- Job: one side wall of the gear case in a machine that plays a drum, bells and gongs; it places both shafts and the pivots of stick, hammer and bell lever on its side.
- Datum: x from the front end of the base rails, z from their underside (mm).
- Bearing housings: spigots of 34, 3 long, at (445, 134) and (517.9, 149.5), each with two M5 screws 27 above and below.
- Lever pivots: M8 studs with a pilot 8 across and 2 long, at (422, 205) and (375, 114).
- M8 tie rods: (328, 18) and (533, 18).
- M6 bolts: stick shaft (331, 208), spring bar (533, 192), drum rest (331, 159) and (358, 144), motor bracket (492, 209) and (531, 209).
- Load: about 300 N at a bearing; the levers strike 120 times a minute.
- Dusty, damp indoor air.
- 200 a year.

Gear centres and lever pivots all depend on this piece, so one flat plate carries all the holes. I laser-cut it from 3 mm S355, then bore the two 34 mm housing seats and ream the two 8 mm pivot holes, since a laser edge is too rough to locate a pilot.

At 3 mm the plate takes the whole 2 mm pilot of a stud and the full housing spigot. Bearing pressure is low: 300 N / (34 × 3) = 3 MPa.

The outline is 226 × 215 mm, from x 318 to 544 and z 3 to 218, with 2 mm corners. Bolts only clamp, so their holes are plain clearance: 9 mm for M8, 6.6 for M6 and 5.5 for M5. There are no bends, so the plate lies flat on the bench while its housings and studs are fitted. Paint keeps off the damp.

CAD program (CadQuery, mm):

```python
"""Near plate, drawn lying flat: x is the brief's x, y is the brief's z, and z runs outward from the inner face."""

from math import cos, radians, sin
import cadquery as cq

THIN = 3
CLEAR = {4: 4.5, 5: 5.5, 6: 6.6, 8: 9}  # ISO 273 medium
RAIL_Z = 18
TIES = ((328, RAIL_Z), (533, RAIL_Z))
PLATE_X, PLATE_Z = (318, 544), (3, 218)
MODULE = 1.5
HELIX = 15
PINION_Z = 16
GEAR_Z = 80
CENTRES = MODULE * (PINION_Z + GEAR_Z) / 2 / cos(radians(HELIX))
CAMSHAFT, GEAR_LINE = (445, 134), 12
HOUSING_SPIGOT = 34
HOUSING_SCREW_R = 27
BRACKET_BOLTS = ((492, 209), (531, 209))
PIVOT_THREAD = (8, 15)
HAMMER_PIVOT = (422, 205)
BELL_PIVOT = (375, 114)
REST_BOLTS = ((331, 159), (358, 144))
STICK_PIVOT = (331, 208)
STICK_ANCHOR = (533, 192)


def polar(p, r, angle):
    return p[0] + r * cos(radians(angle)), p[1] + r * sin(radians(angle))


FLYSHAFT = polar(CAMSHAFT, CENTRES, GEAR_LINE)
housing_screws = [
    (x, y + dy) for x, y in (CAMSHAFT, FLYSHAFT) for dy in (HOUSING_SCREW_R, -HOUSING_SCREW_R)
]

plate = (
    cq.Workplane("XY")
    .moveTo(sum(PLATE_X) / 2, sum(PLATE_Z) / 2)
    .rect(PLATE_X[1] - PLATE_X[0], PLATE_Z[1] - PLATE_Z[0])
    .extrude(THIN)
    .edges("|Z")
    .fillet(2)
    .faces(">Z")
    .workplane(origin=(0, 0, THIN))
    .pushPoints([CAMSHAFT, FLYSHAFT])
    .hole(HOUSING_SPIGOT)
    .pushPoints(housing_screws)
    .hole(CLEAR[5])
    .pushPoints(TIES)
    .hole(CLEAR[8])
    .pushPoints([HAMMER_PIVOT, BELL_PIVOT])
    .hole(PIVOT_THREAD[0])  # H7
    .pushPoints([STICK_PIVOT, STICK_ANCHOR, *REST_BOLTS, *BRACKET_BOLTS])
    .hole(CLEAR[6])
)

result = plate
```
